- Removable top of a box that taps power off a bus duct. It carries the switch handle's bearing, and must bond the handle to the box.
- Positions are x/y in mm: x forward from the box's rear face, y from its middle.
- Box: 238 wide, 159.5 deep, rear corners rounded to 3 outside. M5 screws into its inward flanges at 36/±109.5, 125/±109.5 and 9.5/±62.
- Handle bush: 24 diameter at 101.5/−37.5, clamped by a nut from below together with a 3 mm stop plate, which is spot-welded to this part's underside before painting.
- Padlock bracket: two 4 mm rivets at 82.8/−75.6 and 80.3/−86.8.
- Cover latch: 4 mm pivot pin at 134/13.
- Keying plate on top: M5 screws at 23/−76, 23/0 and 23/76.
- Load: 130 N on a 150 mm lever, 19.5 Nm, which the stop plate passes into this part.
- 1,000 a year, for dusty rooms with occasional drips.

The hand's 19.5 Nm ends here. The crank hits the stop plate about 40 mm from the axis, so 19.5 / 0.040 = 490 N goes into the sheet beside the bush. The 3 mm stop plate brings the metal there to 4.5 mm, and the rest of the panel can stay at 1.5 mm. Six screws at a mean 106 mm from their centre share the torque: 19.5 / (6 x 0.106) = 31 N each on average.

The box already has flanges to screw to, so this piece needs no bends: DC01 sheet, laser cut and powder coated, with bare spots for the earth bond under the side screws' washers, and a bare ring 30 mm across under the bush's 29 mm collar. Without that ring, paint would part the handle from the bond. Its rear corners have the same 3 mm radius as the box's bends, so no point sticks out.

The bush hole is 24.2 mm, which leaves 0.1 mm a side. It is masked from the powder, as is the latch pin's 4.2 mm hole, because a coat of 0.06 to 0.1 mm would take up most or all of that gap. The three holes for the keying plate's screws are 6.4 mm and take clinch nuts, since 1.5 mm of sheet holds less than two turns of an M5 thread.

CAD program (build123d, mm):

```python
"""Top panel."""

from build123d import *

SKIN = 1.5
SIDE = 119
FRONT = 159.5
TOP = 285
ROOF = TOP + SKIN
SIDE_SCREWS = [(x, y) for x in (36, 125) for y in (-109.5, 109.5)]
REAR_SCREWS = [(9.5, y) for y in (-62, 62)]
PLATE_SCREWS = [(23, y) for y in (-76, 0, 76)]
CLEAR_M5 = 5.5
CLINCH_M5 = 6.4
PIN_HOLE = 4.2
GAP = 0.2
HUB = Vector(101.5, -37.5)
HUB_ANGLE = -12.5
LOCK_HOLE = (-10, 20)
LOCK_EAR = (LOCK_HOLE[0], -29.2)
LOCK_T = 4
LOCK_RIVETS = [(0, -12), (0, -23.5)]
RIVET_HOLE = 4.3
BUSH_D = 24
LATCH = Vector(134, 13)


def outline(*corners):
    """A face from corners (x, y) or (x, y, radius)."""
    with BuildSketch() as face:
        with BuildLine():
            FilletPolyline([c[:2] for c in corners], radius=[c[2] if c[2:] else 0 for c in corners], close=True)
        make_face()
    return face.sketch


def holes(d, *places):
    with Locations(*places):
        Circle(d / 2, mode=Mode.SUBTRACT)


def panel():
    return outline((0, -SIDE, 3), (FRONT, -SIDE), (FRONT, SIDE), (0, SIDE, 3))


def level(point, z, turn=0):
    return Location((*tuple(point)[:2], z), turn)


LOCK_PLACE = level(HUB, ROOF, HUB_ANGLE) * Pos(*LOCK_EAR)
LOCK_RIVET_PLACES = [LOCK_PLACE * Pos(x, y, LOCK_T) for x, y in LOCK_RIVETS]

with BuildPart() as top:
    with BuildSketch():
        add(panel())
        holes(CLEAR_M5, *SIDE_SCREWS, *REAR_SCREWS)
        holes(CLINCH_M5, *PLATE_SCREWS)
        holes(BUSH_D + GAP, HUB)
        holes(PIN_HOLE, LATCH)
        holes(RIVET_HOLE, *[(p.position.X, p.position.Y) for p in LOCK_RIVET_PLACES])
    extrude(amount=SKIN)

result = top.part
```
